- Insulates the copper winding from the stator core of a small 230 V three-phase motor.
- Core: 40 mm long, 12 slots, one of these parts in each. A slot runs from 11.5 to 17.5 mm from the motor's axis. Its flat sides diverge by 30°, from 4.3 mm apart at the inner end, and run into a round bottom of 2.88 mm radius.
- 780 enamelled wires of 0.12 mm fill each slot. They are drawn in from the bore, then bend round the core's end faces.
- A separate wedge closes the slot toward the bore, inside this part.
- The end turns leave 3 mm free at each end of the core.
- Temperature: up to 100 °C, where protectors switch off. The winding is varnished afterwards.
- Quantity: 240,000 a year.

Every tenth of a millimetre here is taken from the copper, so the wall should be thin and even. Film does that better than a moulding 46 mm long. I use 0.2 mm polyester, which stands the 100 °C limit, die cut to a strip and folded hot.

The section is a U that follows the slot's two sides and round bottom. It stays open toward the bore, since the wires come in there, with the wedge behind them. The bottom is one round bend, so inside the slot the film has no sharp crease to crack, and it lies against the steel.

The core's sharpest edges are at its end faces, just where the wires turn. The liner is therefore 46 mm long and stands 3 mm out at each end, using all the free length before the end turns. Varnish fixes it only once the wires are in. While they are drawn in they drag on the film, and a plain liner has nothing to stop it: a slip of 3 mm leaves the core's edge bare at one end. So each end has a cuff 2.8 mm long, folded back on the outside, which catches on the core's end face after a slip of 0.2 mm. The strip is cut 51.6 mm long, and the folded liner is 46 mm long.

The cuffs lie outside the slot and take nothing from the copper, and their creases are 3 mm clear of the steel. To go in, the liner is squeezed together and pushed through the empty slot; the leading cuff springs out past the far end face.

The model, in CadQuery:

```python
"""Slot liner."""

from math import cos, pi, sin, tan
import cadquery as cq

MOTOR_SEAT = 41
STACK_L = 40
STATOR_BORE = 21
SLOTS = 12
TOOTH_W = 1.8
TOOTH_TIP = 1
YOKE = 3
LINER_T = 0.2
CUFF = 3
FOLD = 2.8  # film folded back at each end, 0.2 mm short of the core's end face
SLOT_IN, SLOT_OUT = STATOR_BORE / 2 + TOOTH_TIP, MOTOR_SEAT / 2 - YOKE
SLOT_ROUND = (SLOT_OUT * sin(pi / SLOTS) - TOOTH_W / 2) / (1 + sin(pi / SLOTS))


def slot_corner(inset=0):
    return SLOT_IN, SLOT_IN * tan(pi / SLOTS) - (TOOTH_W / 2 + inset) / cos(pi / SLOTS)


def slot_touch(inset, centre=SLOT_OUT - SLOT_ROUND):
    """Where an arc about a centre on +x runs into the slot's wall."""
    r = centre * sin(pi / SLOTS) - TOOTH_W / 2 - inset
    return centre - r * sin(pi / SLOTS), r * cos(pi / SLOTS)


def slot(inset=0):
    """A round-bottomed stator slot on +x, between parallel teeth; its wall may be set in."""
    (x0, y0), (x1, y1) = slot_corner(inset), slot_touch(inset)
    return (
        cq.Workplane("XY")
        .moveTo(x1, y1)
        .lineTo(x0, y0)
        .lineTo(x0, -y0)
        .lineTo(x1, -y1)
        .threePointArc((SLOT_OUT - inset, 0), (x1, y1))
        .close()
    )


liner_l = STACK_L + 2 * CUFF
liner = slot().extrude(liner_l)
for z in (0, liner_l - FOLD):  # the folds lie outside the wall, and are drawn as one with it
    liner = liner.union(slot(-LINER_T).extrude(FOLD).translate((0, 0, z)))
liner = liner.cut(slot(LINER_T).extrude(liner_l))

result = liner
```
